- Carry the fan of a chiller behind its condenser, and make it draw air only through the filter window in the wall ahead.
- Datum: the centre of the fin block, 267 mm wide and 300 mm high. The fins end 44 mm behind it.
- The wall's rear face is 49.5 mm ahead of centre. End plates already close both sides of the block, but its top and bottom are open.
- The end plates' rear flanges lie 49.5 mm behind centre, with M4 threads 145 mm to each side and 120 mm above and below.
- Fan: 2.2 kg, 75 mm deep, rotor 244 mm. Its 260 mm square flange has 4.5 mm holes on a 230 mm square.
- Behind the fan, the compressor's shell begins 162 mm from centre. A shelf is 160 mm above centre and the deck 165 mm below. In a bay of the shelf, close behind the wall, the filter's motor reaches down to 153.7 mm above centre.
- The fan is fitted from behind, when the front can no longer be reached.
- 2,000 a year.

The fan covers only 58 % of the coil's face. Set close to the fins, it would starve the corners, so the shroud's rear plate stands 25.6 mm behind them and air can gather from the whole face. The fan then ends 16 mm short of the compressor.

One blank of 1.5 mm galvanised steel is laser-cut and bent. The sides step out to flanges with four 4.5 mm holes, which meet the end plates.

Roof and floor run forward over the fins, to 0.3 mm from the wall. They clear the block by 0.2 mm, and the roof passes 2 mm under the filter's motor. Without them, the fan would pull unfiltered air in at the top and bottom.

The opening is 244 mm, the size of the rotor. Round it, four 5.4 mm holes take M4 clinch nuts, because nobody can hold a loose nut on the front once the shroud is mounted. The fan's weight is only 2.2 x 9.81 = 22 N on these four.

The part in FreeCAD (millimetres):

```python
"""Shroud. Its roof and floor reach over the fins to the bulkhead, so that the fan draws only through the filter.

Drawn in the cabinet's frame: x to the right, y back, z up. The brief's datum, the centre of the fin block, is at COIL.
"""

from math import sqrt
import FreeCAD as App
import Part
from FreeCAD import Vector

RIGHT, BACK, UP = Vector(1, 0, 0), Vector(0, 1, 0), Vector(0, 0, 1)
FRONT = -BACK
SIDES = (-1, 1)
SHEET = 1.5
WALL_Y = 72  # bulkhead's front face
CLEAR = {3: 3.4, 4: 4.5, 5: 5.5, 6: 6.6}
FINS, FIN_PITCH, FIN_T, FIN_SIZE = 168, 1.6, 0.15, (21.7, 300)
COIL = Vector(0, 123, 238)
COIL_HALF = ((FINS - 1) * FIN_PITCH + FIN_T) / 2
COIL_FLANGE = 153
COIL_SCREW_X = 145
COIL_SCREW_Z = 120
COIL_DEEP = COIL.y - WALL_Y - SHEET
SHROUD_Y = 194
FAN_D = 250
FAN_HOLES = 230
COIL_SEATS = [(s * COIL_SCREW_X, COIL.z + t * COIL_SCREW_Z) for s in SIDES for t in SIDES]
CLINCH = {4: (5.4, 7.9, 2), 6: (8.7, 11, 4)}  # self-clinching nuts: shank, body, height


def rods(points, way, d, length):
    return [Part.makeCylinder(d / 2, length, p, way) for p in points]


def rounded(points, radii):
    """A closed outline, with its square corners rounded; the last corner is sharp."""
    edges = []
    at = points[-1]
    for i, (p, r) in enumerate(zip(points, radii)):
        u = (points[i - 1] - p).normalize()
        v = (points[(i + 1) % len(points)] - p).normalize()
        start, end = p + u * r, p + v * r
        edges.append(Part.LineSegment(at, start).toShape())
        if r:
            middle = p + (u + v) * (r * (1 - 1 / sqrt(2)))
            edges.append(Part.Arc(start, middle, end).toShape())
        at = end
    return Part.Wire(edges)


def fold(way, length, line, t):
    """Sheet bent square along a line, with the metal on the line's left and an inside radius t."""
    lefts = [way.cross(b - a).normalize() for a, b in zip(line, line[1:])]
    far = [q + (a + b) * (t / (1 + a.dot(b))) for q, a, b in zip(line, lefts[:1] + lefts, lefts + lefts[-1:])]
    outer = [a.cross(b).dot(way) > 0 for a, b in zip(lefts, lefts[1:])]
    near_r = [0] + [2 * t if o else t for o in outer] + [0]
    far_r = [0] + [t if o else 2 * t for o in outer] + [0]
    section = Part.Face(rounded(line + far[::-1], near_r + far_r[::-1]))
    return section.extrude(way * length)


y, half, high = COIL.y + COIL_DEEP, COIL_HALF + SHEET, FIN_SIZE[1] / 2 + SHEET + 0.2
hat = [(COIL_FLANGE, y + SHEET), (half, y + SHEET), (half, SHROUD_Y)]
hat += [(-a, b) for a, b in hat[::-1]]
sides = fold(UP, 2 * high - 4 * SHEET, [Vector(a, b, COIL.z - high + 2 * SHEET) for a, b in hat], SHEET)

cap = [(y - 5, COIL.z - high), (SHROUD_Y, COIL.z - high), (SHROUD_Y, COIL.z + high), (y - 5, COIL.z + high)]
ends = fold(RIGHT, 2 * half - 4 * SHEET, [Vector(2 * SHEET - half, a, b) for a, b in cap], SHEET)

front = WALL_Y + SHEET + 0.3
plates = [Part.makeBox(2 * half, y - front, SHEET, Vector(-half, front, z))
          for z in (COIL.z - high, COIL.z + high - SHEET)]
shroud = sides.multiFuse([ends] + plates).removeSplitter()

fan_seats = [Vector(s * FAN_HOLES / 2, SHROUD_Y, COIL.z + t * FAN_HOLES / 2) for s in SIDES for t in SIDES]
holes = rods([Vector(0, SHROUD_Y, COIL.z)], FRONT, FAN_D - 6, SHEET)
holes += rods(fan_seats, FRONT, CLINCH[4][0], SHEET)
holes += rods([Vector(x, y + SHEET, z) for x, z in COIL_SEATS], FRONT, CLEAR[4], SHEET)
shroud = shroud.cut(Part.makeCompound(holes)).removeSplitter()

result = shroud
Part.show(result)
```
